Needed: 600 a year, one for each side of a lifting mast. The piece ties the mast to its linear carriages and takes the lifting force from the ball nut's bracket.

Measure sideways from the mast's centreline and up from midway between the carriages.

- Mast: 160 mm square steel tube, 6 mm wall, corner radius 12. The piece sits on its rear face. The mast's lower end is at height -114.5.
- Two carriages, 60 wide and 97.4 long, centred at 115 sideways and ±102.5 up. Each has four M8 threads, 12 deep, on a 40 x 40 pattern. Both must lie in one plane, 23 mm behind the mast's face.
- The nut bracket's ear is 70 high, from height -34.5 to 35.5, and reaches out to 105. Two M8 screws at 95, heights ±20. Peak lift 9 kN, shared by both sides.
- Each carriage pulls or pushes with up to 6 kN.
- At the bottom of travel the lower end lands on an Ø20 buffer at 115, height -152.5.

Two carriages run freely only if their faces are in one plane, so that face is made last. The bar is cut by laser from S235 with 2 mm to spare, welded to the mast, then faced to 23 mm and drilled with the mast lying on the mill.

It is 90 x 305 mm. It overlaps the mast by 22 mm for the welds and stands out 68 mm to carry the carriages. A carriage's 6 kN acts 35 mm from the mast's side; over 97 mm of bar that makes 210 N m / 8,550 mm³, about 25 MPa at the upper carriage. The bar runs 38 mm past the mast's lower end, so the lower carriage has only 61 mm of bar beside the mast: 210 N m / 5,380 mm³, about 39 MPa. S235 of this thickness yields at 225 MPa.

The lifting force doesn't rely on screw friction. A groove 71 mm high and 3 mm deep takes the bracket's ear, which pushes on the upper flank. On both bars that is 2 x 47 x 3 = 282 mm², or 32 MPa at 9 kN. The screws only hold the ear in. The lower end is square and meets the buffer.

CAD program (CadQuery, mm):

```python
"""Carriage bar."""

import cadquery as cq

CLEAR = {3: 3.4, 4: 4.5, 5: 5.5, 6: 6.6, 8: 9, 10: 11, 12: 13.5}
PAD_T = 8
SOLE_T = 4
TUBE_Z0 = SOLE_T + PAD_T
TUBE_H = 150
PLATE_T = 20
FACED_T = 23
PAD_Z = TUBE_Z0 + TUBE_H + PLATE_T
BUFFER_Z = PAD_Z + PLATE_T
GUIDE_Y = 115
BLOCK_HOLES = 40
BLOCK_ZS = (272, 477)
BUFFER_H = 20
BAR_W, BAR_L, BAR_Y0, BAR_Z0 = 90, 305, 58, BUFFER_Z + BUFFER_H
BAR_Z = BAR_Z0 + BAR_L / 2
GROOVE_H, GROOVE_DEPTH = 71, 3  # across both carriage bars; the nut's shelf bears on its upper flank


def grid(dx, dy, x=0, y=0):
    return [(x + i * dx / 2, y + j * dy / 2) for i in (-1, 1) for j in (-1, 1)]


def make_plate(w, h, t, r):
    """A plate with rounded corners, from z = 0 up."""
    return cq.Workplane("XY").rect(w, h).extrude(t).edges("|Z").fillet(r)


BLOCK_SPOTS = [spot for z in BLOCK_ZS for spot in grid(BLOCK_HOLES, BLOCK_HOLES, GUIDE_Y, z)]
SHELF_SPOTS = grid(BLOCK_HOLES, BLOCK_HOLES, GUIDE_Y, BAR_Z)[:2]


def make_carriage_bar():
    """The carriages lie on z = 0, and an ear of the nut's shelf in the groove between them."""
    bar_x = BAR_Y0 + BAR_W / 2
    blank = make_plate(BAR_W, BAR_L, FACED_T, 5).translate((bar_x, 0, 0))
    groove = cq.Workplane("XY").center(bar_x, 0).rect(BAR_W, GROOVE_H).extrude(GROOVE_DEPTH)
    holes = (
        cq.Workplane("XY")
        .pushPoints([(y, z - BAR_Z) for y, z in BLOCK_SPOTS + SHELF_SPOTS])
        .circle(CLEAR[8] / 2)
        .extrude(FACED_T)
    )
    return blank.cut(groove).cut(holes)


result = make_carriage_bar()
```
